Needed: the piece that closes the underside of a drone's right front arm and carries its landing leg. x runs from the arm's fold axis to the motor at x 80.5; z = 0 is the arm's top.

- The arm's opening starts at x 10, 7.1 mm wide, and widens to 9.1 mm toward −y from x 22 to 67. The underside is at z −7.
- Under the motor is a round cup, outer face z −9.5. Its bore is 15.1 mm at z −8.4 and narrows upward by 5° a side, to ledges at z −5.3.
- Screw bosses for 1.4 mm screws: (32, 0.6) ending at z −4.5; (82.6, −3.6) and (76.9, 0) ending at z −7.
- The ground is at z −45.5. The leg stands on a bearing of 48.5° from x toward +y about the motor, to clear the body when folded.
- Folded propeller blades lie just below x 38 to 54 and may rub.
- A hard landing puts 9 N sideways on the foot.

Cover and leg are one PC-ABS moulding, so the landing load crosses no joint on its way to the arm. The plate is 1.1 mm thick and sits inside the arm's walls with 0.15 mm a side.

The leg is 36 mm long and hollow, with walls of about 1.2 mm. It tapers from 8 x 7 mm to 5.8 x 4.6 mm, because bending is greatest at the root: 9 N × 36 mm over a section modulus of about 48 mm³ is 7 MPa. Shock still needs a test.

At the root, a 15 mm ring fits the cup and is drawn onto its ledges by two screws. The ring opens over the leg's hollow, and two ribs carry the leg's walls toward the screws. The leg leans about 5° and the mould opens nearly along it, at 4°, so the ring is drafted 5° to keep 1° on its tightest side.

Screw heads sink 1.5 mm. A strip 0.9 mm high takes the rubbing of the blades.

The model, in FreeCAD:

```python
"""Front right leg cover."""

import math

import FreeCAD as App
import Part
from FreeCAD import Vector

WALL, THIN = 1.2, 1.0
DRAFT = 1
PLAY = 0.1
SIDES = (1, -1)
SMALL_SCREW = dict(clear=1.7, recess=3.1)
FRONT = dict(length=80.5, depth=7)
ARM_NECK = 9.5
ARM_SWELL = 2
SWELL_FROM, SWELL_BEFORE_CUP, SWELL_RAMP = 22, 13.5, 2.5
CUP_D = 17.5
CUP_H = 9.5
CUP_RAMP = (12.5, 7.5)  # where the underside drops to the cup, before the motor's axis
COVER_T, COVER_SCREW, COVER_SCREW_SINK, COVER_RING_H = 1.1, (32, -0.6), 1.5, 3.1
CUP_SCREWS = [(4.1, 60), (3.6, 180)]
KEEL = dict(x=(38, 54), y=(-3.1, -1.7), high=0.9)  # a rubbing strip under each front arm
LEG = dict(turn=-48.5, top=(4.6, 7, 8), tip=(7.6, 4.6, 5.8), length=36)  # offset from the motor, depth, width
COVER_DRAFT = 5  # the leg leans, and the mould opens along it
NECK_SOLID = 10
UP = Vector(0, 0, 1)


def rect(x0, x1, y0, y1, r=0):
    return [(x0, y0, r), (x1, y0, r), (x1, y1, r), (x0, y1, r)]


def centred(w, h, x=0, y=0, r=0):
    return rect(x - w / 2, x + w / 2, y - h / 2, y + h / 2, r)


def polar(at, r, angle):
    return at[0] + r * math.cos(math.radians(angle)), at[1] + r * math.sin(math.radians(angle))


def lean(height, draft=DRAFT):
    return abs(height) * math.tan(math.radians(draft))


def outline(corners, z=0, inset=0):
    """A wire through corners (x, y, radius), moved in by inset, at the height z."""
    points = [Vector(c[0], c[1], z) for c in corners]
    sense = 1 if sum(a.cross(b).z for a, b in zip(points, points[1:] + points[:1])) > 0 else -1
    bends = []
    for k, p in enumerate(points):
        into = (p - points[k - 1]).normalize()
        out = (points[(k + 1) % len(points)] - p).normalize()
        inward = Vector(-into.y - out.y, into.x + out.x, 0) * (sense / (1 + into.dot(out)))
        p = p + inward * inset
        turn = math.atan2(into.cross(out).z, into.dot(out))
        convex = math.copysign(1, turn) * sense
        if len(corners[k]) > 2 and corners[k][2]:
            r = max(corners[k][2] - convex * inset, 0.2)
            run, rise = r * math.tan(abs(turn) / 2), r / math.cos(turn / 2) - r
            inward.normalize()
            bends.append([p - into * run, p + inward * (convex * rise), p + out * run])
        else:
            bends.append([p])
    edges = []
    for bend, following in zip(bends, bends[1:] + bends[:1]):
        if len(bend) > 1:
            edges.append(Part.Arc(*bend).toShape())
        edges.append(Part.LineSegment(bend[-1], following[0]).toShape())
    return Part.Wire(edges)


def prism(corners, z0, z1, draft=DRAFT):
    """An outline raised from z0 to z1, narrowing by the draft."""
    return Part.makeLoft([outline(corners, z0), outline(corners, z1, lean(z1 - z0, draft))], True, True)


def post(at, d, z0, z1, draft=DRAFT, seam=0):
    """A boss or hole from z0 to z1, narrowing by the draft, with its seam at an angle about its axis."""
    r0, r1 = d / 2, d / 2 - lean(z1 - z0, draft)
    if z1 < z0:
        z0, z1, r0, r1 = z1, z0, r1, r0
    base = Vector(at[0], at[1], z0)
    cone = Part.makeCone(r0, r1, z1 - z0, base)
    cone.rotate(base, UP, seam)
    return cone


def tower(body, at, screw, outside, top, floor, draft, seam=0):
    """A hollow seat that sinks a screw's head from the outer face to one floor short of top."""
    body = body.fuse(post(at, screw["recess"] + 2 * THIN, top, outside + 0.4, -draft, seam)).removeSplitter()
    body = body.cut(post(at, screw["recess"], top - floor, outside - 1, -draft))
    return body.cut(post(at, screw["clear"] + 0.05, top - floor, top + 0.1, draft + DRAFT))


def beam_plan(arm, start=0):
    half, end = ARM_NECK / 2, arm["length"]
    wide, last = half + ARM_SWELL, end - SWELL_BEFORE_CUP
    return [(start, -half), (end - 10, -half, 4), (end - 4, -half - 2.4), (end - 4, half + 2.4), (end - 10, half, 1), (last + 1.6, half),
            (last, wide), (SWELL_FROM, wide), (SWELL_FROM - SWELL_RAMP, half), (start, half)]


def under_arm(arm, rise=0):
    """All that lies below the arm's underside, raised by rise."""
    end = arm["length"]
    side = [(-30, rise - arm["depth"]), (end - CUP_RAMP[0], rise - arm["depth"]), (end - CUP_RAMP[1], rise - CUP_H),
            (end + 30, rise - CUP_H), (end + 30, -70), (-30, -70)]
    points = [Vector(x, -20, z) for x, z in side]
    return Part.Face(Part.makePolygon(points + points[:1])).extrude(Vector(0, 40, 0))


def cover_screws(arm):
    """In the beam and in the cup: the place, the cover's outer face there, and the angle of the boss's seam."""
    return [(COVER_SCREW, -arm["depth"], 0)] + [(polar((arm["length"], 0), *at), -CUP_H, at[1]) for at in CUP_SCREWS]


def leg_sections(leg, wall=0):
    (top, deep, wide), (tip, tip_deep, tip_wide) = leg["top"], leg["tip"]
    foot = centred(tip_deep, tip_wide, tip, r=1.7)
    if wall:
        return [outline(centred(deep - 0.3, wide, top - 0.15, r=2.3), COVER_T + 0.1, wall), outline(foot, WALL - leg["length"], wall)]
    return [outline(centred(deep, wide, top, r=2.3)), outline(foot, 0.5 - leg["length"]), outline(foot, -leg["length"], 0.5)]


def arm_cover(arm, leg):
    depth, motor, gap = arm["depth"], Vector(arm["length"], 0, 0), WALL + PLAY + 0.05
    d = CUP_D - 2 * WALL - PLAY
    beam = Part.Face(outline(beam_plan(arm, NECK_SOLID - WALL + PLAY), -CUP_H - 1, gap)).extrude(Vector(0, 0, CUP_H + 1))
    cup = Part.makeCylinder(d / 2, CUP_H + 1, motor - UP * (CUP_H + 1))
    cup.rotate(motor, UP, 180)
    cover = beam.fuse(cup).removeSplitter()
    cover = cover.common(under_arm(arm, COVER_T)).cut(under_arm(arm)).removeSplitter()

    # a ring that seats the leg in the cup, open over the leg's hollow; two ribs carry the leg's walls on to the screws
    turn = App.Rotation(UP, leg["turn"])
    along_leg = App.Placement(motor, turn).toMatrix()
    foot = COVER_T - CUP_H
    seat = post((0, 0), d, foot, foot + COVER_RING_H, COVER_DRAFT)
    seat = seat.cut(post((0, 0), d - 2 * (THIN + lean(COVER_RING_H, COVER_DRAFT)), foot + COVER_RING_H, foot, COVER_DRAFT))
    half = leg["top"][2] / 2 - WALL + PLAY
    for s in SIDES:
        rib = prism(rect(-1.8, 5.4, s * half, s * (half + WALL)), foot, COVER_SCREW_SINK + THIN - PLAY - CUP_H, COVER_DRAFT)
        seat = seat.fuse(rib).removeSplitter()
    seat = seat.cut(prism(rect(0, CUP_D, -half, half), foot, 0, -COVER_DRAFT)).removeSplitter()
    cover = cover.fuse(seat.transformed(along_leg)).removeSplitter()

    keel = prism(rect(*KEEL["x"], *KEEL["y"], 0.5), 0.1 - depth, -depth - KEEL["high"], 2 * COVER_DRAFT)
    cover = cover.fuse(keel).removeSplitter()

    below_cup = App.Placement(motor - UP * CUP_H, turn).toMatrix()
    cover = cover.fuse(Part.makeLoft(leg_sections(leg), True, True).transformed(below_cup)).removeSplitter()
    cover = cover.cut(Part.makeLoft(leg_sections(leg, WALL), True, True).transformed(below_cup)).removeSplitter()

    for at, outside, seam in cover_screws(arm):
        cover = tower(cover, at, SMALL_SCREW, outside, outside + COVER_SCREW_SINK + THIN, THIN, COVER_DRAFT, seam)
    return cover.removeSplitter()


piece = arm_cover(FRONT, LEG)

result = piece.mirror(Vector(0, 0, 0), Vector(0, 1, 0))
Part.show(result)
```
